- Keeps a pair of ball bearings in the end wall of a small drive housing.
- Datum: the wall's face. The bearings' 22 mm outer rings end 0.3 mm below it, and a shim chosen at fitting fills the gap.
- A spacer of 11.5 mm diameter turns in the middle. A turning locknut, 13 mm across flats, begins 3.7 mm above the face.
- The housing's bore round the part is 38.15 mm.
- Four M4 socket screws pass through at ±14 and ±5 mm from the axis and go on through the wall.
- Axial load: up to 1660 N, if one of the screw's two opposed thrusts is missing and the other takes the motor's whole stalling torque.
- 120 a year.

A plain ring does this job. I turn it from free-cutting steel and drill the four holes afterwards.

The locknut leaves 3.7 mm, so the ring is 3 mm thick and clears it by 0.7 mm. The 18 mm bore stays well away from the spacer and overlaps the outer ring's end by 2 mm all round. It presses only on the part that stands still.

The outside is 37.5 mm, a loose fit in the housing's bore. Nothing has to be centred by it, and this size still leaves metal outside the screw holes, which reach 17.1 mm from the axis. The holes are 4.5 mm for M4.

Four screws share 1660 N, about 415 N each, which is little for M4. They stand in two pairs, so the ring bends between them. Half the load, 830 N, acts 6.4 mm from the middle and the screws stand at 14 mm, which makes 830 x 7.6 = 6300 N mm. The ring's two sections of 9.75 x 3 mm take that at about 220 MPa. Drawn free-cutting steel yields above 300 MPa, so 3 mm holds. The shim decides how hard the bearings are nipped, and the ring itself needs only flat faces.

The part in OpenSCAD (millimetres):

```openscad
// Bearing retainer.

$fn = 96;

LEAD_IN = 0.3;
CLEAR_M4 = 4.5;  // ISO 273 medium
LIP_RELIEF_D = 18;
RETAINER_D = 37.5;
RETAINER_T = 3;
BLOCK_SCREW = [14, 5];  // four screws draw retainer, housing and drive block together

// The points mirrored about both centre lines.
function quarters(points) =
    [for (p = points, a = [1, -1], b = [1, -1]) [a * p.x, b * p.y]];

BLOCK_HOLES = quarters([[BLOCK_SCREW.y, BLOCK_SCREW.x]]);
eps = 0.01;

// Ring standing on z = 0, with all four rims chamfered by edge.
module ring(outside, inside, length, edge) {
    ro = outside / 2;
    ri = inside / 2;
    rotate_extrude()
        polygon([
            [ri + edge, 0],
            [ro - edge, 0],
            [ro, edge],
            [ro, length - edge],
            [ro - edge, length],
            [ri + edge, length],
            [ri, length - edge],
            [ri, edge]
        ]);
}

difference() {
    ring(RETAINER_D, LIP_RELIEF_D, RETAINER_T, LEAD_IN);
    for (p = BLOCK_HOLES)
        translate([p.x, p.y, -eps])
            cylinder(d = CLEAR_M4, h = RETAINER_T + 2 * eps);
}
```
